The plunger of our syrup pump is hollow and carries the syrup on to the cup. Please design that passage from piston to outlet.

Measure from its lower end, on the pump's vertical axis, with the plunger up. A plastic piston will be moulded over the lowest 12 mm and must not pull off. Above that the plunger slides 77 mm through a guide hole 9.9 mm wide. A knob's sleeve grips it from 107 mm up, and the underside of the knob's 35 mm palm pad is 136 mm up on the axis, so the syrup has to turn aside below it. The outlet must be at least 130 mm from the axis and point downwards. A shelf hangs 173 mm up.

The palm can push with 200 N, even on the pad's edge. The outlet mustn't drip. We have no tube end former. Yearly need: 30,000.

One stainless 304 tube can slide, carry the push and pour, with no joint to leak or wash. I take 9.525 mm outside, which runs in the guide with about 0.2 mm a side, and a 0.9 mm wall. A 200 N push at the pad's edge gives 200 x 17.5 / 48 = 73 MPa in bending, well within 304.

The tube rises 111.5 mm, turns 90° under the pad, climbs 19° and then turns down by 75°. All bends have a 15 mm radius, so one die serves. The outlet ends 144 mm from the axis and the highest point is 149 mm up, clear of the shelf. A 3.5 mm cross hole, 4.5 mm from the lower end, lets the piston's plastic key itself in.

The last straight is too short to clamp, so the tube is bent with extra length and trimmed. A burnishing roller then closes its end to a 4.7 mm hole, which helps hold the syrup back.

The part in OpenSCAD (millimetres):

```openscad
// Discharge tube. With tip_l, the tube as bent: it runs on straight for that length, and its end is not yet rolled in.

$fn = 96;
eps = 0.01;

STROKE = 77;  // 30 mL in the pump cylinder's 22.4 mm bore
CYLINDER_L = 285;
COLLAR_H = 17;
COLLAR_ROOF = 2;
GUIDE_L = 6;
COLLAR_Z = CYLINDER_L + COLLAR_ROOF - COLLAR_H;
TUBE_D = 9.525;
BEND_R = 15;
TUBE_WALL = 0.9;
ARM_L = 58;
RISE_L = 50.5;
TIP_L = 0.5;
BENDS = [90, -19, 75];
TUBE_BORE = TUBE_D - 2 * TUBE_WALL;
TIP_R = 2.4;  // the tube's own end is rolled in on this radius, which leaves a hole of 4.7
SLEEVE_IN = 4.5;
KNOB_Z = COLLAR_Z + COLLAR_H + STROKE;
STOP_L = 12;
HUB_L = 12;
KEY_D = 3.5;
KEY_Z = 4.5;
STOP_Z = COLLAR_Z + COLLAR_H - GUIDE_L - STOP_L;
TUBE_Z = STOP_Z - HUB_L;

tip_l = undef;
STRAIGHTS = [
    KNOB_Z + SLEEVE_IN - TUBE_Z,
    ARM_L,
    RISE_L,
    TIP_L + (is_undef(tip_l) ? 0 : tip_l)
];
last = len(STRAIGHTS) - 1;

// Places children at the start of straight i, with z along it.
module at_straight(i) {
    if (i == 0) {
        children();
    } else {
        side = sign(BENDS[i - 1]) * BEND_R;
        at_straight(i - 1)
            translate([side, 0, STRAIGHTS[i - 1]])
                rotate([0, BENDS[i - 1], 0])
                    translate([-side, 0, 0])
                        children();
    }
}

// A bend from the origin, which sets off along z and turns to +x if angle is positive.
module bend(d, angle) {
    translate([sign(angle) * BEND_R, 0, 0])
        rotate([90, 0, angle > 0 ? 180 : 0])
            rotate_extrude(angle = abs(angle))
                translate([BEND_R, 0])
                    circle(d = d);
}

// A rod along the tube's centre line: up from the origin, with a bend between each two straights.
// Both of its ends run on by over.
module tube_path(d, over = 0) {
    for (i = [0 : last]) {
        before = i == 0 ? over : eps;
        after = i == last ? over : eps;
        at_straight(i) {
            translate([0, 0, -before])
                cylinder(d = d, h = before + STRAIGHTS[i] + after);
            if (i < last)
                translate([0, 0, STRAIGHTS[i]])
                    bend(d, BENDS[i]);
        }
    }
}

// The rolled-in end, a quarter of a ring in section.
module tip() {
    tip_x = TUBE_D / 2 - TIP_R;
    inner_r = TIP_R - TUBE_WALL;
    rotate_extrude()
        translate([tip_x, 0])
            intersection() {
                difference() {
                    circle(r = TIP_R);
                    circle(r = inner_r);
                }
                translate([0, -eps])
                    square(TIP_R + eps);
            }
}

module tube() {
    difference() {
        tube_path(TUBE_D);
        tube_path(TUBE_BORE, over = eps);
        translate([0, 0, KEY_Z])
            rotate([0, 90, 0])
                cylinder(d = KEY_D, h = 2 * TUBE_D, center = true);
    }
    if (is_undef(tip_l))
        at_straight(last)
            translate([0, 0, STRAIGHTS[last]])
                tip();
}

tube();
```
